Background: a compound gear in a servo's train consists of a brass wheel and a small pinion that turn together, idling on another gear's shaft. This task is the pinion.

Heights are from the lower thrust face:
- Shaft: hardened steel, 1.288 mm, turning the same way at about a ninth of the pinion's speed.
- Brass wheel to carry: 0.8 mm thick, from 0.1 to 0.9 mm. Its hole has nine tooth spaces, module 0.3, 2.97 mm across, and it passes on 17 mN m.
- Wheel to drive: 33 teeth, module 0.3, pressure angle 25°, 10 mm over the tips, at 6.2 mm centres, from 1.2 to 2.2 mm.
- Upper thrust face: a shoulder of the shaft, 2.15 mm across, at 2.4 to 2.55 mm, with a 0.2 mm fillet where it meets the 1.288 mm.

The gear reaches 8,900 rpm in grease. Yearly need: 3,000.

At 17 mN m the tooth force is only about 14 N, but the bore rubs on steel at nearly 8,000 rpm. Phosphor bronze suits both and needs no hardening.

The carried wheel's hole sets nine teeth. They are hobbed through the whole 2.4 mm length, 3.5 mm over the tips. Over the lowest 0.9 mm they are turned down to 3.0 mm. The wheel presses on there, 0.03 mm tight, against the shoulder that the full teeth leave. The teeth carry the torque; the press only holds the wheel in place.

That press squeezes the bore a little, so it is made 1.32 mm, 0.032 mm over the journal. The wall between bore and tooth root is 0.46 mm.

Both ends of the teeth are bevelled back by 0.2 mm, so only plain rings 2.15 mm across touch the thrust faces, never tooth edges.

At the top the bore's lead-in has to clear the shaft's fillet, which reaches 1.69 mm. A 0.15 mm lead-in opens to only 1.62 mm, and its rim meets the fillet about 0.003 mm before the ring meets the face. One of 0.2 mm opens to 1.72 mm, but the 0.032 mm play in the bore uses up all that this gains. So the lead-in is 0.25 mm, 1.82 mm across at the rim. It clears the fillet by 0.05 mm even where the bore lies against the journal, and leaves the ring 0.165 mm wide.

The part in CadQuery (millimetres):

```python
"""First pinion."""

from math import acos, cos, degrees, pi, radians, sin, tan
import cadquery as cq


def polar(radius, angle, about=(0, 0)):
    return (about[0] + radius * cos(radians(angle)), about[1] + radius * sin(radians(angle)))


SMALL_LEAD_IN = 0.25  # clears the 0.2 fillet at the shaft's shoulder, even with the bore's play all on one side


class Mesh:
    def __init__(self, module, pinion, wheel, centres, pinion_tip_d, face, backlash):
        self.module, self.pinion, self.wheel, self.centres = module, pinion, wheel, centres
        self.pinion_tip_d, self.face, self.backlash = pinion_tip_d, face, backlash


MESHES = (
    Mesh(0.3, 8, 28, 5.3, 3.2, 0.8, 0.04),
    Mesh(0.3, 9, 33, 6.2, 3.5, 1, 0.04),
    Mesh(0.3, 12, 30, 6.2, 4.4, 0.9, 0.04),
    Mesh(0.3, 9, 33, 6.2, 3.5, 2.1, 0.03),
    Mesh(0.4, 9, 31, 7.9, 4.7, 4, 0.025),  # the servo's output pair, in hardened steel: at stall 2290 MPa on the flanks, at rated torque 1150
)
PRESSURE_ANGLE, SHIFT = 25, 0.5  # pinions are shifted out and topped; wheels are shifted in as far as the centres ask
FACES = [mesh.face for mesh in MESHES]
WHEEL_GAP = 0.3
HUB_H, END_BEVEL = 0.1, 0.2  # a pinion stands proud of its wheel, and its teeth are bevelled back, so that only plain ends touch


class Teeth:
    def __init__(self, module, count, shift, thinning, root_d, tip_d):
        self.module, self.count, self.shift = module, count, shift
        self.thinning, self.root_d, self.tip_d = thinning, root_d, tip_d


def involute(angle):
    return tan(angle) - angle


def pinion_teeth(mesh):
    return Teeth(mesh.module, mesh.pinion, SHIFT, mesh.backlash / 2, mesh.module * (mesh.pinion + 2 * SHIFT - 2.5), mesh.pinion_tip_d)


PINION_TEETH = [pinion_teeth(mesh) for mesh in MESHES[1:]]
FRONT_BORE_D = 1.3
MAIN_BORE_D = 2.2
IDLER_BORES = (FRONT_BORE_D + 0.02, MAIN_BORE_D + 0.03)
PINION_L = [FACES[k] + FACES[k + 1] + 2 * WHEEL_GAP for k in range(4)]


def tooth_half_angle(teeth, radius):
    """Half the angle that an involute tooth spans at this radius; radial under the base circle."""
    alpha, pitch_r = radians(PRESSURE_ANGLE), teeth.module * teeth.count / 2
    roll = acos(min(1, pitch_r * cos(alpha) / radius))
    thickness = teeth.module * (pi / 2 + 2 * teeth.shift * tan(alpha)) - teeth.thinning
    return degrees(thickness / (2 * pitch_r) + involute(alpha) - involute(roll))


def tooth_gap(teeth, length):
    """One gap, with a round root, of a spur gear; it lies on +X."""
    root_r, out_r = teeth.root_d / 2, teeth.tip_d / 2 + 0.02
    start_r = max(teeth.module * teeth.count / 2 * cos(radians(PRESSURE_ANGLE)), root_r + teeth.module / 3)
    flank = [polar(r, 180 / teeth.count - tooth_half_angle(teeth, r)) for r in (start_r, (2 * start_r + out_r) / 3, out_r)]
    opposite = [(x, -y) for x, y in flank]
    return (
        cq.Workplane("XY")
        .moveTo(*opposite[0])
        .threePointArc((root_r, 0), flank[0])
        .threePointArc(flank[1], flank[2])
        .lineTo(out_r + teeth.module, 0)
        .lineTo(*opposite[2])
        .threePointArc(opposite[1], opposite[0])
        .close()
        .extrude(length)
    )


def seat_d(stage):
    """Over the shortened teeth on which a pinion's wheel sits."""
    teeth = PINION_TEETH[stage]
    return teeth.module * (teeth.count + 2 * SHIFT)


def turned(profile):
    """The solid turned about Z from a half section through points (diameter, height)."""
    return cq.Workplane("XZ").polyline([(d / 2, z) for d, z in profile]).close().revolve(360, (0, 0, 0), (0, 1, 0))


def bored(profile, bore):
    """A ring whose bore has a lead-in at its top."""
    length = profile[-1][1]
    return turned([(bore, 0), *profile, (bore + 2 * SMALL_LEAD_IN, length), (bore, length - SMALL_LEAD_IN)])


def pinion_blank(stage):
    teeth, length, shoulder = PINION_TEETH[stage], PINION_L[stage], HUB_H + FACES[stage]
    hub_d, seat = teeth.root_d - 0.1, seat_d(stage)
    return [(hub_d, 0), (seat, END_BEVEL), (seat, shoulder), (teeth.tip_d, shoulder), (teeth.tip_d, length - END_BEVEL), (hub_d, length)]


stage = 0

gear = bored(pinion_blank(stage), IDLER_BORES[stage])
gap = tooth_gap(PINION_TEETH[stage], PINION_L[stage])
count = PINION_TEETH[stage].count
for k in range(count):
    gear = gear.cut(gap.rotate((0, 0, 0), (0, 0, 1), (k + 0.5) * 360 / count))

result = gear
```
